C-frame press: the frame's right-hand cheek. In mm, x runs rearward from the ram's axis, z up from the floor; holes are given as x/z.

- 200 kN on the ram's axis pulls the throat open 160 times a minute. Two cheeks, 378 apart, share it with a 25.4 tension plate, front at x 210.
- Soles z 45; front and rear faces x -175 and 828.
- Bed z 760, table to x 180; sill z 820 from x 181; throat open to x 200 and z 1095; top z 1650. A guard closes at x -71 before the head.
- Drive tray on z 880 behind x 510, M8 at x 560 and 780.
- M10 gib adjusters: 42/1130, 42/1230, 42/1330.
- M6: barrier -150/663, 228/663, -45/1166, 228/1166; bracket 353/858, 494/858, 796/858, 450/120, 770/120; pump 367/1285, 421/1285; latch -54/1385.
- Passages: 70 at 500/200, 16 at 252/600, 12 at 411/1385.
- Blind from inside: M5 for the oil distributor 215/1375, 275/1375, 11 deep; M6 for the frame's earth 600/130, 13 deep. Blind from outside: fifteen 3 mm rivet holes, 8 deep, for three plates and a warning sign.
- 60 yearly.

The C is one piece of 15.88 mm S235 plate, so no joint crosses the throat. It is laser-cut with stock on the bed edge, which is milled after the frame is welded.

The column is 310 mm deep. Both cheeks and the tension plate together have 19,450 mm2 and 164 x 10^6 mm4. The pull gives 200,000/19,450 = 10 MPa and the bending 200,000 x 290 x 90/(164 x 10^6) = 32 MPa, so the throat's edge sees about 42 MPa.

Stress gathers in the throat's corners, so the upper one has a 35 mm radius and the lower one 15 mm. At the foot of the sill an ordinary fillet would foul the table, which ends 1 mm away. There a 15 mm radius is sunk below the bed line instead.

Behind the column the plate drops to z 880 and carries the tray on its edge. The fittings screw straight into the plate: M10 gets 1.6 diameters of thread.

The part in build123d (millimetres):

```python
"""Right side plate, lying flat: the program's y is the brief's z, up from the floor, and the inner face is at the program's z = 0."""

import math
from build123d import *

Y = Vector(0, 1, 0)
Z = Vector(0, 0, 1)
CUT = Mode.SUBTRACT
SIDES = (-1, 1)  # right, left
PLATE_16 = 15.88
SOLE = 45  # the skids' thickness
HALF = 205  # over the side plates
FRONT, HEAD_FRONT, THROAT, COLUMN_BACK = -175, -68, 200, 510
BACK = 828
BED_Z = 760
HEAD_Z = 1095
TOP_Z = 1650
TRAY_Z = 880
THROAT_R = 35
SILL_X = 181
SILL_Z = 820
SILL_RELIEF = 15
CABLE_WINDOW, WINDOW_D, FRAME_EARTH = (500, 200), 70, (600, 130)  # x, z
ADJUSTERS = [(42, 1130 + 100 * k) for k in range(3)]
TRAY_SCREWS = [(x, s * (HALF - PLATE_16 / 2)) for x in (50, 270) for s in SIDES]
LATCH_X = -54
LATCH_Z = 1385
BAR = 30
RAIL_X1 = 243
RAIL_ZS = (663, 1166)
REAR_POST_X = RAIL_X1 - BAR / 2
FRONT_STRUT_XS = (-150, -45)
STRUTS = [(x, z) for front, z in zip(FRONT_STRUT_XS, RAIL_ZS) for x in (front, REAR_POST_X)]
BRACKET_SCREWS = [(353, 858), (494, 858), (796, 858), (450, 120), (770, 120)]
PUMP_X = 394
PUMP_Z = 1262
PUMP_FIX = (27, 23)
OIL_ENTRY, CURTAIN_ENTRY = (411, 1385), (252, 600)  # grommets in the side plate: x, z
WIDE_GROMMET = (11, 16)
DISTRIBUTOR_AT = (245, 1385)  # x, z
RATING_PLATE, MARK_PLATE, DEALER_PLATE = (136, 1532, 135, 220), (248, 1620, 76, 50), (281, 1548, 144, 78)  # x, z, wide, high
SMALL_TRIANGLE = 56
FRAME_SIGN = (368, 1353)


def polar(r, degrees):
    return r * math.cos(math.radians(degrees)), r * math.sin(math.radians(degrees))


def outline(plane, corners):
    """A sketch through corners (u, v) or (u, v, radius)."""
    with BuildSketch(plane) as sketch:
        Polygon(*[c[:2] for c in corners], align=None)
        for u, v, r in (c for c in corners if len(c) > 2 and c[2]):
            fillet(sketch.vertices().sort_by_distance((u, v, 0))[0], r)
    return sketch.sketch


def prism(plane, corners, depth, mode=Mode.ADD):
    extrude(outline(plane, corners), depth, dir=plane.z_dir, mode=mode)


def boss(starts, way, d, length, mode=Mode.ADD):
    with Locations(*[Plane(start, z_dir=way).location for start in starts]):
        Cylinder(d / 2, length, align=(Align.CENTER, Align.CENTER, Align.MIN), mode=mode)


def drill(starts, way, d, depth):
    boss(starts, way, d, depth, CUT)


def sign_holes(w, h):
    return [(u * (w / 2 - 6), v * (h / 2 - 6)) for u in SIDES for v in SIDES]


def triangle_holes(side):
    return [polar(side / math.sqrt(3) - 9, 90 + 120 * k) for k in range(3)]


FRAME_RIVETS = [(x + u, z + v) for x, z, w, h in (RATING_PLATE, MARK_PLATE, DEALER_PLATE) for u, v in sign_holes(w, h)]
FRAME_RIVETS += [(FRAME_SIGN[0] + u, FRAME_SIGN[1] + v) for u, v in triangle_holes(SMALL_TRIANGLE)]


def side_plate():
    with BuildPart() as side:
        prism(Plane.XY, [(FRONT, SOLE), (BACK, SOLE), (BACK, TRAY_Z), (COLUMN_BACK, TRAY_Z), (COLUMN_BACK, TOP_Z), (HEAD_FRONT, TOP_Z), (HEAD_FRONT, HEAD_Z),
                         (THROAT, HEAD_Z, THROAT_R), (THROAT, SILL_Z, 15), (SILL_X, SILL_Z), (SILL_X, BED_Z), (FRONT, BED_Z)], PLATE_16)
        drill([(SILL_X - SILL_RELIEF, BED_Z, 0)], Z, 2 * SILL_RELIEF, PLATE_16)
        drill([(x, z, 0) for x, z in STRUTS], Z, 6, PLATE_16)
        drill([(*CURTAIN_ENTRY, 0)], Z, WIDE_GROMMET[1], PLATE_16)
        drill([(COLUMN_BACK + x, TRAY_Z, PLATE_16 / 2) for x, _ in TRAY_SCREWS[::2]], -Y, 8, 20)
    return side.part


with BuildPart() as side:
    add(side_plate())
    pump = [(PUMP_X + s * PUMP_FIX[0], PUMP_Z + PUMP_FIX[1]) for s in SIDES]
    for d, places in ((10, ADJUSTERS), (6, [(LATCH_X, LATCH_Z), *pump, *BRACKET_SCREWS]), (12, [OIL_ENTRY]), (WINDOW_D, [CABLE_WINDOW])):
        drill([(x, z, 0) for x, z in places], Z, d, PLATE_16)
    drill([(x, z, PLATE_16) for x, z in FRAME_RIVETS], -Z, 3, 8)
    drill([(DISTRIBUTOR_AT[0] + s * 30, DISTRIBUTOR_AT[1] - 10, 0) for s in SIDES], Z, 5, 11)
    drill([(*FRAME_EARTH, 0)], Z, 6, 13)

result = side.part
```
